On a 9.525 mm axle bolt, fill the 16.86 mm between a side plate, whose hole is 9.8 mm, and the inner ring of a ball bearing. That ring is 15 mm across and has a 0.64 mm corner radius at its bore; the nut clamps plate, spacer and ring with up to 6.3 kN. At one of the six places in each robot drive module a chain passes, its centreline 13.0 mm from the axle and its links 8.6 mm high, and indoor use at 600 modules a year makes 3,600 pieces.

The clamp wants a thick ring and the chain wants a thin one. The links come within 8.7 mm of the axis. An outside diameter of 12.7 mm leaves them 2.4 mm, and also keeps the spacer on the bearing's inner ring, clear of anything that turns.

The tightest contact is at the bearing, where the bore's corner radius takes away part of the face. About 29 mm² is left, so 6.3 kN gives 217 MPa. 6061-T6 yields near 276 MPa, which is enough. For the same reason the outer edges are broken by only 0.15 mm, since a bigger chamfer would eat into that face.

It is parted off from tube, reamed to 9.6 mm to slide on the bolt, and faced to length, because the length places the pulley between the plates.

The part in build123d (millimetres):

```python
"""Axle spacer."""

from build123d import *

GAP = 85.725
HALF_W = 26
SPACER_D = 12.7
SPACER_BORE = 9.6
SPACER_EDGE = 0.15
SPACER_L = GAP / 2 - HALF_W


def tube_profile(d, bore, length, edge):
    """The half section (radius, z) of a turned spacer with its outer edges broken."""
    return [(bore / 2, 0), (d / 2 - edge, 0), (d / 2, edge), (d / 2, length - edge), (d / 2 - edge, length), (bore / 2, length)]


profile = tube_profile(SPACER_D, SPACER_BORE, SPACER_L, SPACER_EDGE)

with BuildPart() as part:
    with BuildSketch(Plane.XZ):
        Polygon(*profile, align=None)
    revolve(axis=Axis.Z)

result = part.part
```
